The cross-feed screw of a small milling table runs in two 6001 ball bearings (12 x 28 x 8 mm, inner ring 17.1 mm outside). They sit in a cast flange, against shoulders that hold the two outer rings 15 mm apart. Between the shoulders the flange is bored 23 mm. The screw's 12 mm journal passes through both bearings.

We need a part that sets the distance between the inner rings. An M10 nut clamps rings and part together against a shoulder on the screw, with about 5 kN. The part turns with the screw, by hand, in a little oil. We need 2,000 a year.

The length decides how the bearings run. The outer rings are held 15 mm apart, so the spacer is 15 mm long too. If it were shorter, the nut would pull the inner rings together and load the balls; if longer, it would push the outer rings off their shoulders.

The bore is 12.2 mm, which slips over the 12 mm journal. The outside is 16 mm, so that it bears only on the inner ring and stays 3.5 mm clear of the flange all round. With 0.3 mm chamfers, the end face runs from 12.8 to 15.4 mm, about 58 mm². At 5 kN that is 87 MPa, which free-cutting steel 11SMnPb30 stands easily.

It is turned from 18 mm bar, drilled and parted off, then faced on its second end. It stays bare, since a coating would add to the length.

CAD program (OpenSCAD, mm):

```openscad
// Screw spacer.

$fn = 96;

BEARING_6001 = [12, 28, 8, 17.1];  // bore, outside, width, inner ring
FLANGE_L = 31;

SCREW_SPACER = [12.2, 16, FLANGE_L - 2 * BEARING_6001[2]];
CHAMFER = 0.3;

module make_spacer(bore, outside, length) {  // between inner rings
    ri = bore / 2;
    ro = outside / 2;
    rotate_extrude()
        polygon([
            [ri + CHAMFER, 0],
            [ro - CHAMFER, 0],
            [ro, CHAMFER],
            [ro, length - CHAMFER],
            [ro - CHAMFER, length],
            [ri + CHAMFER, length],
            [ri, length - CHAMFER],
            [ri, CHAMFER]
        ]);
}

make_spacer(SCREW_SPACER[0], SCREW_SPACER[1], SCREW_SPACER[2]);
```
